We need a shelf for five electrical units inside a driverless carrier, 300 a year. It hangs on the outer face of an upright steel plate, which has three M5 threads in a level row at y = 0, 100 and 195. Take the first thread as the datum, with x outward from the plate's face and z up.

The units fix from above with M4 screws at (x, y): bus block (66, -15) and (66, 83); converter x 21 and 111, y 98 and 128; two contactors x 30 and 72, y 146 and 192; radio x 21 and 111, y 206 and 238. Together they reach from y = -21 to 246 and weigh 1 kg. The tallest is 56 high.

The cover's underside is at z = 41.5. Below, a suspension arm between x = 90 and 106 swings up to z = -24. The outer wall is at x = 156; between y = 91 and 181 a display on it reaches in to x = 132 at the shelf's height. There is no access from below once the shelf hangs.

Height decides this part. The units need 56 mm below the cover at 41.5, so the shelf's top can't be above -14.5, and its underside must stay above the swinging arm at -24. I put the top at -18.5 and use 4 mm sheet. That leaves 4 mm over the tallest unit and 1.5 mm over the arm.

The 1.5 mm holds only for a square bend. Ordinary bending can come out 1° open, which drops the shelf by 1.8 mm at x = 106, into the arm. So the drawing calls for 89 to 90° between upright and shelf, and the press brake is set for 89.5°. The model below shows the shelf at 90°, its lowest. At 89° the tallest unit still has over 2.5 mm above it.

One bend makes the part: an upright against the plate and a shelf 126 mm deep and 270 long. It is laser-cut S235, bent to a 4 mm inside radius and zinc plated. Stress doesn't set the thickness, since 1 kg of units and the shelf's own weight give only about 2 MPa at the bend. The threads do: 4 mm gives M4 a full diameter of engagement, so the fourteen holes are tapped and nobody has to hold nuts underneath. The three hanger holes are 5.5 mm clearance for M5.

CAD program (build123d, mm):

```python
"""Right tray, in the carrier's coordinates: the brief's datum, the first M5 thread at the plate's face, lies at (132, 130, 167)."""

import math
from build123d import *

TOP_Z = 210
SKIN = 1.5
UNDER_TOP = TOP_Z - SKIN
SHEET = 4
SPINE_X = 122
SPINE_T = 10
SPINE_OUT = SPINE_X + SPINE_T
BUS_SCREWS = 98
BUS_Y = 164
TRAY_Z, TRAY_Y, TRAY_X, TRAY_SCREWS, HANGER_Z = UNDER_TOP - 60, (108, 378), 258, (130, 230, 325), 167
SHELF_X = 198  # centre line of the bus block, the converter and the radio
RADIO = (100, 48, 26)
RADIO_Y = 352
CONVERTER, CONVERTER_Y, CONTACTOR, CONTACTOR_Y, CONTACTOR_X = (100, 46, 24), 243, (36, 56, 44), 299, (162, 204)
CLEAR = {3: 3.4, 4: 4.5, 5: 5.5, 6: 6.6, 8: 9, 10: 11}
X, Y, Z = Vector(1, 0, 0), Vector(0, 1, 0), Vector(0, 0, 1)
BOTH = (1, -1)


def grid(across, along, at=(0, 0)):
    return [(at[0] + i * across / 2, at[1] + j * along / 2) for i in (BOTH if across else (0,)) for j in (BOTH if along else (0,))]


def on(point, normal, x_dir):
    return Plane(origin=point, x_dir=x_dir, z_dir=normal).location


def holes(points, d, z=0):
    """Through holes along z."""
    with Locations(*[(*p, z) for p in points]):
        Hole(d / 2)


def strip(points, radii, t):
    """Section of bent sheet: points and radii of one face, the metal t thick on its left."""
    p = [Vector(*q) for q in points]
    ways = [(b - a).normalized() for a, b in zip(p, p[1:])]
    lefts = [Z.cross(w) for w in ways]
    mitres = [lefts[0], *((a + b) / (1 + a.dot(b)) for a, b in zip(lefts, lefts[1:])), lefts[-1]]
    q = [a + m * t for a, m in zip(p, mitres)]
    with BuildSketch(mode=Mode.PRIVATE) as section:
        with BuildLine():
            FilletPolyline(*p, radius=radii)
            FilletPolyline(*q, radius=[r - math.copysign(t, a.cross(b).Z) for r, a, b in zip(radii, ways, ways[1:])])
            Line(p[0], q[0])
            Line(p[-1], q[-1])
        make_face()
    return section.sketch


def spots(place, points):
    return [tuple((place * Pos(*p)).position)[:2] for p in points]


def ear_holes(size):
    """The four, or two, fixing holes of a boxed unit."""
    return grid(size[0] - 10, size[1] - 16) if size[0] > 60 else grid(0, size[1] - 10)


BUS_AT, RADIO_AT = Pos(SHELF_X, BUS_Y, TRAY_Z) * Rot(0, 0, -90), Pos(SHELF_X, RADIO_Y, TRAY_Z)
CONVERTER_AT, CONTACTORS = Pos(SHELF_X, CONVERTER_Y, TRAY_Z), [Pos(x, CONTACTOR_Y, TRAY_Z) for x in CONTACTOR_X]
RIGHT_TRAY_HOLES = [*spots(BUS_AT, grid(BUS_SCREWS, 0)), *spots(CONVERTER_AT, ear_holes(CONVERTER)), *spots(RADIO_AT, ear_holes(RADIO)), *[p for c in CONTACTORS for p in spots(c, ear_holes(CONTACTOR))]]
side = 1
threads = RIGHT_TRAY_HOLES

with BuildPart() as shelf:
    # Limit on the drawing: 89 to 90 degrees between upright and shelf; a bend 1 degree open would drop the shelf into the suspension arm
    section = strip([(SPINE_OUT, HANGER_Z + 10), (SPINE_OUT, TRAY_Z - SHEET), (TRAY_X, TRAY_Z - SHEET)], [2 * SHEET], SHEET)
    extrude(Plane.XZ.offset(-TRAY_Y[0]) * (section if side > 0 else section.mirror(Plane.YZ)), amount=TRAY_Y[1] - TRAY_Y[0], dir=Y)
    with Locations(*[on((side * (SPINE_OUT + SHEET), y, HANGER_Z), side * X, Y) for y in TRAY_SCREWS]):
        Hole(CLEAR[5] / 2, SHEET)
    holes(threads, 4, TRAY_Z)

result = shelf.part
```
